A Hall probe has a thin, fragile sensing stem that needs a guard whenever it is not measuring. The user should still see the stem through it.

Dimensions from the shoulder of the probe's 15.5 mm grip, towards the tip:
- nose 11.3 mm in diameter, to 10.5 mm;
- O-ring 9 × 1.5 mm on the nose, centred at 5 mm, in a groove with a 9 mm floor;
- nozzle 7.5 mm in diameter, to 17.5 mm;
- ferrule 5.6 mm in diameter, to 21.5 mm;
- stem 4 × 1 mm, to 71.5 mm.

The guard goes on and off by hand, without tools. With it fitted, the probe must pass through a 15.6 mm clamp bore. It must not be magnetic or attract magnetic grit. Expect knocks on the end. Thirty are needed each year.

A closed tube that pushes over the O-ring needs no thread or catch. The O-ring stands 12 mm across in its groove; an 11.5 mm bore squeezes it by 0.25 mm a side, enough for a friction hold. The mouth opens to 12.5 mm, so the ring slides in without being cut.

The outside is 15.5 mm, flush with the grip, so the capped probe passes the clamp. That leaves a 2 mm wall. The full bore is 75 mm deep, 3.5 mm beyond the stem's tip. With a total length of 80 mm the end is 5 mm thick at its edge and still about 2.9 mm at the drill's point, which is where knocks land. The outer corner has a 1.5 mm chamfer.

Acrylic is clear and non-magnetic. A mould would not pay for thirty pieces a year, so the cap is turned and drilled from rod, then polished to make it clear again.

CAD program (CadQuery, mm):

```python
"""Probe cap."""

import math
import cadquery as cq

DRILL_POINT = 140
GRIP_D = 15.5
CAP_BORE = 11.5
PROBE_CAP_L, PROBE_CAP_END = 80, 5


def point_length(d):
    return d / 2 / math.tan(math.radians(DRILL_POINT / 2))


def turned(profile):
    """The profile, a list of (radius, z), turned about z."""
    return cq.Workplane("XZ").polyline(profile).close().revolve(360, (0, 0, 0), (0, 1, 0))


CAP_MOUTH = CAP_BORE + 1  # a lead-in for the O-ring
PROBE_CAP = [(0, -PROBE_CAP_L), (GRIP_D / 2 - 1.5, -PROBE_CAP_L), (GRIP_D / 2, 1.5 - PROBE_CAP_L), (GRIP_D / 2, 0), (CAP_MOUTH / 2, 0), (CAP_BORE / 2, (CAP_BORE - CAP_MOUTH) / 2),
             (CAP_BORE / 2, PROBE_CAP_END - PROBE_CAP_L), (0, PROBE_CAP_END - PROBE_CAP_L - point_length(CAP_BORE))]

result = turned(PROBE_CAP)
```
